This gear takes a servo motor's torque to the hollow input shaft of a robot's base reducer.

Datum: the flange face on that shaft, with the shaft's axis.
- The flange is 96 mm across, with six M5 threads on an 80 mm circle.
- Above it the shaft is 60.02 mm across. A 60 × 78 × 10 mm ball bearing sits there, 14 mm above the flange. Its inner ring must be held at that height, and its outer ring must stay free.
- The motor's pinion has 25 teeth of module 1.5 and stands 87.75 mm from the axis. Its teeth run from 2 mm below the flange face to 13 mm above it.
- The chamber is 152 mm across.
- Torque at this gear: 9 N m rated, 26 N m peak, in both directions, at up to 1,220 rpm.
- Runs in grease. 400 a year.

The centre distance fixes the tooth count: 2 × 87.75/1.5 − 25 = 92. The tips are then 141 mm across, clear of the 152 mm chamber.

At peak the tooth force is 26/0.069 ≈ 380 N. On a 12 mm face that is only about 50 MPa of root bending, so wear sets the material, not strength. I use 16MnCr5, turned and hobbed soft, then case-hardened, with bore and seat ground.

The bore is 60.04 mm, so the wheel slips over the bearing's seat. A collar 65 mm across rises 2 mm above the teeth and carries the inner ring at 14 mm. The outer ring reaches over the inner edge of the screw heads, so the six heads sink 5.5 mm into counterbores and cannot touch it.

The part in build123d (millimetres):

```python
"""J1 wheel."""

import math
from typing import NamedTuple
from build123d import *

LEAD_IN = 0.5  # chamfer at the mouth of every seat
C = -LEAD_IN  # the same chamfer, as a corner of a profile
SLIP = 0.04
PITCH = {3: 0.5, 4: 0.7, 5: 0.8, 6: 1, 8: 1.25, 10: 1.5, 12: 1.75, 16: 2, 22: 1, 36: 1.5}
CLEARANCE = {3: 3.4, 4: 4.5, 5: 5.5, 6: 6.6, 8: 9, 10: 11, 12: 13.5, 16: 18}
CAP_HEAD = {3: 5.5, 4: 7, 5: 8.5, 6: 10, 8: 13, 10: 16, 12: 18}  # ISO 4762
DRILL_POINT = 0.18  # height of a 140 degree point, in diameters


def polar(radius, angle, centre=(0, 0)):
    return centre[0] + radius * math.cos(math.radians(angle)), centre[1] + radius * math.sin(math.radians(angle))


def circle_of(count, diameter, start=0, centre=(0, 0)):
    return [polar(diameter / 2, start + 360 * k / count, centre) for k in range(count)]


class Via(NamedTuple):
    """Between two corners of an outline: the side is an arc through this point."""

    u: float
    v: float


def outline(corners):
    """A sketch through corners (u, v, edge): a positive edge is a radius, a negative one a chamfer."""
    ends = [(k, c) for k, c in enumerate(corners) if not isinstance(c, Via)]
    with BuildSketch() as sketch:
        with BuildLine():
            for (k, a), (_, b) in zip(ends, ends[1:] + ends[:1]):
                via = corners[(k + 1) % len(corners)]
                if isinstance(via, Via):
                    ThreePointArc(a[:2], tuple(via), b[:2])
                else:
                    Line(a[:2], b[:2])
        make_face()
        for _, (u, v, *edge) in ends:
            if edge and edge[0]:
                corner = sketch.vertices().sort_by_distance((u, v, 0))[0]
                (fillet if edge[0] > 0 else chamfer)(corner, abs(edge[0]))
    return sketch.sketch


class Side(NamedTuple):
    """A face of a piece: its sketch plane, and whether it looks along that plane's normal (1) or against it (-1)."""

    plane: Plane
    way: int

    @property
    def normal(self):
        return self.plane.z_dir * self.way

    def at(self, u=0, v=0, lift=0):
        return Location(Plane(self.plane.from_local_coords((u, v, lift * self.way)), self.plane.x_dir, self.normal))


def up(z):
    return Side(Plane.XY.offset(z), 1)


def turned(profile, axis="Z", centre=(0, 0)):
    """A profile of (radius, place along the axis) revolved about an axis through centre."""
    plane, line, origin = {"X": (Plane.YX, Axis.X, (0, *centre)), "Y": (Plane.XY, Axis.Y, (centre[0], 0, centre[1])), "Z": (Plane.XZ, Axis.Z, (*centre, 0))}[axis]
    with BuildPart() as body:
        revolve(plane.location * outline(profile), axis=line)
    return Pos(origin) * body.part


class Holes(NamedTuple):
    """Like holes in a side. thread: tapped so deep, and d is the thread's size. sink: a counterbore (d, depth)."""

    side: Side
    spots: list
    d: float
    depth: float
    thread: float = 0
    sink: tuple = ()
    reamed: bool = False

    @property
    def core(self):
        return round(self.d - PITCH[self.d], 1) if self.thread else self.d

    def seats(self, lift=0):
        return [self.side.at(*spot, lift - (self.sink[1] if self.sink else 0)) for spot in self.spots]

    def cutters(self):
        steps = [s for s in (self.sink, (self.d, self.thread) if self.thread else (), (self.core, self.depth)) if s]
        levels = [0.5, *(-depth for _, depth in steps)]
        wall = [(d / 2, z) for k, (d, _) in enumerate(steps) for z in levels[k : k + 2]]
        tool = turned([(0, levels[0]), *wall, (0, -self.depth - (DRILL_POINT * self.core if self.core <= 25 else 0))])
        return [self.side.at(*spot) * tool for spot in self.spots]


def clear(side, spots, size, through, sink=0):
    """Clearance holes for a screw of that size, with a counterbore so deep for its head."""
    return Holes(side, spots, CLEARANCE[size], through + 0.5, sink=(math.ceil(CAP_HEAD[size] + 0.6), sink) if sink else ())


def machine(features):
    """Cuts named features from the piece that is being built."""
    for feature in features.values():
        add(feature.cutters(), mode=Mode.SUBTRACT)


class Gear(NamedTuple):
    """Spur teeth on a turned blank, from one place along its axis to another."""

    module: float
    teeth: int
    start: float
    end: float
    backlash: float = 0.06

    @property
    def tip(self):
        return self.module * (self.teeth + 2) / 2

    def gap(self):
        """The gap that follows a tooth on +x: involute flanks of 20 degrees, and a small bevel at each root."""
        m, pressure, middle = self.module, math.radians(20), 180 / self.teeth
        pitch, involute = m * self.teeth / 2, lambda angle: math.tan(angle) - angle
        half = lambda r: math.degrees((math.pi * m / 2 + self.backlash) / (2 * pitch) - involute(pressure) + involute(math.acos(min(pitch * math.cos(pressure) / r, 1))))
        root, foot, past = pitch - 1.25 * m, pitch - m, self.tip + 0.2 * m
        flank = [(root, half(foot) - math.degrees(0.2 * m / root)), (foot, half(foot)), (pitch, half(pitch)), (past, half(past))]
        (a, b, c, d), (h, g, f, e) = [[polar(r, middle + side * angle) for r, angle in flank] for side in (-1, 1)]
        return outline([a, b, Via(*c), d, e, Via(*f), g, h])

    def gaps(self):
        with BuildPart() as gaps:
            with BuildSketch(Plane.XY.offset(self.start)):
                with PolarLocations(0, self.teeth):
                    add(self.gap())
            extrude(amount=self.end - self.start)
        return gaps.part


J1_WHEEL = Gear(1.5, 92, 0, 12)
J1_WHEEL_SCREWS = circle_of(6, 80)
J1_BEARING = (60, 78, 10)
J1_WHEEL_BORE = J1_BEARING[0] + SLIP  # it passes over the seat of the bearing
J1_WHEEL_PROFILE = [(J1_WHEEL_BORE / 2, 0, C), (J1_WHEEL.tip, 0, C), (J1_WHEEL.tip, J1_WHEEL.end, C), (32.5, J1_WHEEL.end, 0.6), (32.5, J1_WHEEL.end + 2), (J1_WHEEL_BORE / 2, J1_WHEEL.end + 2, C)]
J1_WHEEL_FEATURES = {"Screws": clear(up(J1_WHEEL.end), J1_WHEEL_SCREWS, 5, J1_WHEEL.end, 5.5)}


def flank(edge, inset, x):
    """The upper point at x of an arc about the same centre as the given one, with a radius larger by inset. The wheel does not use it."""
    arc = Edge.make_three_point_arc(*edge)
    return x, arc.arc_center.Y + math.sqrt((arc.radius + inset) ** 2 - (x - arc.arc_center.X) ** 2)


def lift(height):
    return Pos(0, 0, height)


with BuildPart() as wheel:
    add(turned(J1_WHEEL_PROFILE))
    machine(J1_WHEEL_FEATURES)
    add(J1_WHEEL.gaps(), mode=Mode.SUBTRACT)

result = wheel.part
```
